Five round openings on each gimbal need the same removable cover: four at the ends of motor joints and one access hatch in the camera's housing. At 120 gimbals a year that makes 600.

All positions are from the opening's centre. The joints have a flat metal rim, 47 mm outside and 39 mm inside, with three M2 threads on a 43 mm circle at 60°, 180° and 300°. At 0° an arm 18 mm wide leaves through a slot in the rim; its outer face is flush with the rim and completes the seat. The hatch is a flat plastic pad 52 mm across. It has a 39.2 mm hole with three notches that reach out to 23.3 mm radius, and pilot holes for 2.2 mm self-tapping screws on the same circle and spacing.

Behind the covers are driver boards and wiring. With the camera level, the cover under the pan joint faces down and the other four stand upright. Keep out rain and fingers. There is no load other than handling.

One disc has to suit both seats, so the hatch sets its size. The notches there reach 23.3 mm from the centre; a disc of 48 mm covers them by 0.7 mm. On the metal joints the same disc overhangs the rim by 0.5 mm. This does not shed water: under the pan joint, and at the top of each upright disc, the overhang is a small ledge that holds water at the seam.

It is laser-cut from 1.5 mm 6061 and anodised. With 600 a year of a plain disc, sheet needs no tool, and no machining after the laser.

Three 2.4 mm holes on the 43 mm circle clear both the M2 screws and the 2.2 mm self-tapping ones. The disc is the same on both faces and fits in any of three positions, so it cannot be put on wrongly. It has no gasket: a flat disc on a flat seat sheds rain but is not watertight. Wipe silicone grease round each seat before the disc goes on, to keep water at the seam from creeping in.

The part in build123d (millimetres):

```python
"""Joint cap."""

import math
from build123d import *

CLEAR = {2: 2.4, 2.5: 2.9, 3: 3.4, 4: 4.5}
JOINT_D = 47
RIM_PCD = 43
RIM_ANGLES = (60, 180, 300)
JOINT_CAP_T = 1.5
LOW = (Align.CENTER, Align.CENTER, Align.MIN)


def polar(r, angle):
    return r * math.cos(math.radians(angle)), r * math.sin(math.radians(angle))


def rim_holes():
    return [polar(RIM_PCD / 2, a) for a in RIM_ANGLES]


with BuildPart() as cap:
    Cylinder(JOINT_D / 2 + 0.5, JOINT_CAP_T, align=LOW)
    with Locations(*rim_holes()):
        Hole(CLEAR[2] / 2)

result = cap.part
```
